- Holds two lighting strips under the ducts on one side of a mini quadcopter and lets their light out. Two per craft, so 200,000 a year.
- Datum (mm): floor z 0; x outboard from the centre line, y 0 midway between the rotors at (51,±37.25). Angles run from outboard, away from y 0.
- Strips: soft, Ø1.8 × 130, one per duct; leads leave at y 0 towards the centre line.
- Frame: flat underside z 27.5. Strut roots at 0° and 120° dip to z 25.5 at radius 32.4, rise to 27.5 at 34.2, and are up to 3.8 wide.
- Airway: radius 33, to stay clear.
- Guard hooks: at 8° and 110°, nothing beyond radius 37.3.
- Ø1.4 × 8 screws from below, ending at z 32.5: (25.2,±63.1), (86.1,±24.5), (72.5,±67.9), (60,0), (56,0).

Airway and hooks leave a band between 33 and 37.3 mm radius. I fill it from 33.3 to 37 with a channel section 3 mm high, open towards the frame, which then acts as its lid. Walls and floor are 1 mm. Natural polypropylene is translucent at that thickness, so the ring spreads the light and needs no separate lens.

The channel is 1.7 mm wide. It pinches the 1.8 mm strip, which stays put while the ring is lifted into place. Notches 4.2 mm wide in the inner wall let the strut roots in.

Both arcs are one moulding, joined at the waist, where a passage 2.8 mm wide leads the wires inward. The screw heads bear on its underside at z 24.5, so the frame's own screws hold it. The one at x 56 can go in first and hold the ring alone during assembly. The channel and notches all open upward, so a plain two-part mould is enough.

The part in OpenSCAD (millimetres):

```openscad
// Light ring.

$fn = 96;
RING_FN = 360;
eps = 0.01;

WALL = 1.0;
FIT = 0.1;  // play a side between mouldings
CLEAR_D = 1.6;
BOSS_D = 3.2;
UNDER_Z = 27.5;
ROTOR_X = 51;
ROTOR_Y = 37.25;
RING_SCREW_R = 36.5;
RING_SCREW_ANGLE = 135;
RIM_SCREW_R = 37.4;
RIM_SCREW_ANGLES = [-20, 55];  // their bosses stand outside the light strip, under the guard's rim
GUARD_SCREW_X = 60;
STRUT_ANGLES = [0, 120];
STRUT_W = 1.4;
STRUT_FLARE = 1.2;
LIGHT_R0 = 33.3;
LIGHT_R1 = 37;
LIGHT_H = 3;
LIGHT_FROM = -92;
STRIP_TO = 129;
LIGHT_EXIT_X = 53.5;
LIGHT_EXIT_W = 2.8;
LIGHT_SCREW_X = 56;
EAR_D = 3.6;

function polar(r, angle, centre = [0, 0]) = centre + r * [cos(angle), sin(angle)];

ROTOR = [ROTOR_X, ROTOR_Y];
RING_SCREW = polar(RING_SCREW_R, RING_SCREW_ANGLE, ROTOR);
RIM_SCREW_PLACES = [for (angle = RIM_SCREW_ANGLES) polar(RIM_SCREW_R, angle, ROTOR)];

bottom = UNDER_Z - LIGHT_H;
channel_floor = bottom + WALL;

module both_sides() {
    children();
    mirror([0, 1, 0]) children();
}

// Round pins and plain holes.
module pins(points, z0, z1, d) {
    for (p = points)
        translate([p[0], p[1], z0]) cylinder(d = d, h = z1 - z0);
}

module band(r0, r1, z0, z1, start = 0, end = 360) {
    rotate([0, 0, start])
        rotate_extrude(angle = end - start, $fn = RING_FN)
            translate([r0, z0]) square([r1 - r0, z1 - z0]);
}

// The channel for the strips, and the way out for their leads.
module light_channel() {
    both_sides()
        translate(ROTOR)
            band(LIGHT_R0 + WALL, LIGHT_R1 - WALL, channel_floor, UNDER_Z + eps, -90, STRIP_TO + 1);
    translate([LIGHT_EXIT_X - 5 * WALL, -LIGHT_EXIT_W / 2, channel_floor])
        cube([5 * WALL, LIGHT_EXIT_W, LIGHT_H - WALL + eps]);
}

// The gap in the channel's inner wall that a strut's root stands in.
module strut_notch() {
    width = STRUT_W + 2 * STRUT_FLARE + 4 * FIT;
    translate([LIGHT_R0 - WALL / 2, -width / 2, channel_floor])
        cube([2 * WALL, width, LIGHT_H - WALL + eps]);
}

module half_ring() {
    difference() {
        union() {
            translate(ROTOR)
                band(LIGHT_R0, LIGHT_R1, bottom, UNDER_Z, LIGHT_FROM, RING_SCREW_ANGLE);
            pins([RING_SCREW], bottom, UNDER_Z, EAR_D);
            pins(RIM_SCREW_PLACES, bottom, UNDER_Z, BOSS_D);
        }
        for (angle = STRUT_ANGLES)
            translate(ROTOR) rotate([0, 0, angle]) strut_notch();
    }
}

module light_ring() {
    difference() {
        union() {
            both_sides() half_ring();
            translate([0, 0, bottom])
                linear_extrude(height = LIGHT_H)
                    polygon([
                        [ROTOR_X - WALL, -WALL],
                        [GUARD_SCREW_X, -2 * WALL],
                        [GUARD_SCREW_X, 2 * WALL],
                        [ROTOR_X - WALL, WALL]
                    ]);
            pins([[GUARD_SCREW_X, 0]], bottom, UNDER_Z, EAR_D + WALL / 2);
        }
        light_channel();
        pins([[GUARD_SCREW_X, 0], [LIGHT_SCREW_X, 0]], bottom - eps, UNDER_Z + eps, CLEAR_D);
        both_sides()
            pins(concat([RING_SCREW], RIM_SCREW_PLACES), bottom - eps, UNDER_Z + eps, CLEAR_D);
    }
}

light_ring();
```
